- Job: support the free end of a ball screw and carry two end-stop buffers. x runs inward from the outer face, y from the screw, z from the slide's underside.
- Bearing 32 x 9 on the screw at z 45.5, x 5 to 14; it must be free to move 1 mm either way as temperatures change. It goes in from outside. Screw 20.
- Base: seat z 18, M6 threads at x 21 and 39, y ±34; reamed 5 mm dowel holes at x 9, y ±34, the +y one the reference.
- The block can only arrive by sliding along the screw at seat height.
- End plate: M6 at y ±44, z 30.5 and 60.5. Buffers: M6 studs at x 48, y ±42, z 56, 5 kN each.
- Covers: underside z 79.5, top 83, slot 56. Strip clamp: M4 at x 8.5, y ±41.
- Extraction port in the end plate at y 24, z 50.
- Rails begin at x 49. 600 a year.

Because the block slides in level, it can't drop over standing dowels. I therefore drill 6 mm ways down from the shoulders, and the dowels are driven through them once the block is in place. The last 9 mm above the seat locates: a round hole at +y, and at -y a slot 5.5 x 5.02 that accepts small errors in spacing.

The bearing bore is 15 mm deep. The bearing's inner face lies at 14, which leaves 1 mm inward; outward the bore is open.

Air has to get past the bearing, so a 9 mm way runs the full 48 mm at y 24, z 50. It leaves 24.4 - 16.5 - 4.5 = 3.4 mm of wall at the bore's chamfered mouth.

Milled 6061 suits bores and threads on four faces at this volume. The neck is 55.6 mm wide to close the slot between the covers, and the bolt heads sink 16.5 mm into the shoulders. A pocket in the top takes out weight.

The part in build123d (millimetres):

```python
"""Tail block. It slides on along the screw, so its dowels are driven from above."""

from build123d import *

AXIS_Z = 45.5
BODY_L = 858
BODY_H = 83
EDGE = 0.5
SEAT_Z = 18  # rails and bearing blocks
SLOT_Y = 28
ROOF_T = 3.5
COVER_PLAY = 0.2
CLAMP_L = 19
CLAMP_OVERHANG = 1
CLAMP_SCREW_Y = 41
CLAMP_PLAY = 0.3
BEARING = (15, 32, 9)  # 6002: bore, outside, width
BLOCK_L, BLOCK_Y, BLOCK_CORE_D, TAIL_BORE_L = 48, 52, 24, 15
BLOCK_POCKET_X, BLOCK_POCKET_L, BLOCK_POCKET_W, BLOCK_POCKET_DEPTH, BLOCK_POCKET_R = 32, 24, 46, 18, 5.5
BLOCK_BOLT_X, BLOCK_BOLT_Y, BLOCK_BOLT_GRIP = (21, 39), 34, 45
DOWEL_D, DOWEL_L, DOWEL_X, DOWEL_WAY_D = 5, 16, 9, 6
DOWEL_SLOT_L, DOWEL_SLOT_W = 5.5, 5.02  # for the second dowel
PLATE_SCREW_Y, PLATE_SCREW_DZ = 44, 15
BUFFER_Y = 42
BUFFER_Z = 56
PORT_Z = 50
PORT_Y = -24
SUCTION_WAY_D = 9
PITCH = {3: 0.5, 4: 0.7, 5: 0.8, 6: 1, 8: 1.25}
TAP_DRILL = {3: 2.5, 4: 3.3, 5: 4.2, 6: 5, 8: 6.8}
CLEARANCE = {3: 3.4, 4: 4.5, 5: 5.5, 6: 6.6}
COUNTERBORE = {4: 8, 6: 11}
DEPTH = {"rail": 11.5, "bolt": 12, "cover": 12.5, "plate": 14.5, "nut": 12, "cap": 11.5, "small": 6.5,
         "clamp": 10, "retainer": 9, "buffer": 11.5, "axle": 10.5, "post": 9.5, "grease": 8}  # tapped depths
UP = (0, 0, 1)
DOWN = (0, 0, -1)
AHEAD = (1, 0, 0)
BACK = (-1, 0, 0)
REAR = (0, 1, 0)
UNDER = (Align.CENTER, Align.CENTER, Align.MAX)
BOTH = (-1, 1)
ROOF_Z = BODY_H - ROOF_T
BLOCK_NECK_Y = SLOT_Y - COVER_PLAY
CLAMPS_X = [CLAMP_PLAY + CLAMP_L / 2, BODY_L + CLAMP_OVERHANG - CLAMP_L / 2]
BLOCK_BOLTS = [(x, s * BLOCK_BOLT_Y) for x in BLOCK_BOLT_X for s in BOTH]
DOWELS = [(DOWEL_X, s * BLOCK_BOLT_Y) for s in BOTH]
BLOCK_FACE_SCREWS = [(s * PLATE_SCREW_Y, AXIS_Z + a * PLATE_SCREW_DZ) for s in BOTH for a in BOTH]
BUFFERS = [(s * BUFFER_Y, BUFFER_Z) for s in BOTH]


def at(point, way):
    """A place whose z axis points the given way."""
    return Plane(point, z_dir=way).location


def level(points, z, way=UP):
    """Places of an (x, y) pattern on a level face."""
    return [at((x, y, z), way) for x, y in points]


def across(points, x, way):
    """Places of a (y, z) pattern on a face square to the travel."""
    return [at((x, y, z), way) for y, z in points]


def drill(places, d, depth):
    with Locations(*places):
        Cylinder(d / 2, depth, align=UNDER, mode=Mode.SUBTRACT)


def tap(places, size, depth):
    """Blind threads, drilled two pitches deeper."""
    drill(places, size, depth)
    drill(places, TAP_DRILL[size], depth + 2 * PITCH[size])


def seat(places, d, depth):
    """A bore with its lead-in."""
    drill(places, d, depth)
    with Locations(*places):
        Cone(d / 2 - EDGE, d / 2 + EDGE, 2 * EDGE, align=UNDER, mode=Mode.SUBTRACT)


def dowel_slot(wider=0):
    with BuildSketch() as slot:
        SlotOverall(DOWEL_SLOT_L + 2 * wider, DOWEL_SLOT_W + 2 * wider)
    return slot.sketch


def dowel_seats(hole, slot, depth):
    """A reamed hole locates the piece. A slot along y, in line with it, stops it turning and takes up the dowels' distance."""
    seat([hole], DOWEL_D, depth)
    mouth = Plane(slot.position, x_dir=REAR, z_dir=-slot.z_axis.direction)
    extrude(mouth * dowel_slot(), depth, mode=Mode.SUBTRACT)
    extrude(mouth * dowel_slot(EDGE), EDGE, taper=45, mode=Mode.SUBTRACT)


def counterbore(places, size, sink, depth):
    drill(places, COUNTERBORE[size], sink)
    drill(places, CLEARANCE[size], depth)


def mirrored(half):
    """An outline from its right half."""
    return half + [(-u, v) for u, v in reversed(half)]


def block_section():
    """Its neck fills the slot between the side covers, under the strip's clamp."""
    with BuildSketch() as section:
        Polygon(*mirrored([(BLOCK_Y, SEAT_Z), (BLOCK_Y, ROOF_Z), (BLOCK_NECK_Y, ROOF_Z), (BLOCK_NECK_Y, BODY_H)]), align=None)
        with Locations((0, AXIS_Z)):
            Circle(BLOCK_CORE_D / 2, mode=Mode.SUBTRACT)
    return section.sketch


def block_pocket():
    with BuildSketch(Plane.XY.offset(BODY_H)) as pocket:
        with Locations((BLOCK_POCKET_X, 0)):
            RectangleRounded(BLOCK_POCKET_L, BLOCK_POCKET_W, BLOCK_POCKET_R)
    return pocket.sketch


def block_holes(clamp_x, dowels):
    """Pocket, bolt holes, threads and dowel seats; x runs inward from the face on the end plate. The first dowel gets the round hole, the second the slot."""
    extrude(block_pocket(), -BLOCK_POCKET_DEPTH, mode=Mode.SUBTRACT)
    counterbore(level(BLOCK_BOLTS, ROOF_Z), 6, ROOF_Z - SEAT_Z - BLOCK_BOLT_GRIP, ROOF_Z - SEAT_Z)
    tap(level([(clamp_x, s * CLAMP_SCREW_Y) for s in BOTH], ROOF_Z), 4, DEPTH["clamp"])
    tap(across(BLOCK_FACE_SCREWS, 0, BACK), 6, DEPTH["plate"])
    tap(across(BUFFERS, BLOCK_L, AHEAD), 6, DEPTH["buffer"])
    dowel_seats(*level(dowels, SEAT_Z, DOWN), DOWEL_L / 2 + 1)


with BuildPart() as block:
    extrude(Plane.YZ * block_section(), BLOCK_L)
    block_holes(BODY_L - CLAMPS_X[1], DOWELS[::-1])
    seat(across([(0, AXIS_Z)], 0, BACK), BEARING[1], TAIL_BORE_L)
    drill(level(DOWELS, ROOF_Z), DOWEL_WAY_D, ROOF_Z - SEAT_Z - DOWEL_L / 2 - 1)
    drill(across([(-PORT_Y, PORT_Z)], 0, BACK), SUCTION_WAY_D, BLOCK_L)

result = block.part
```
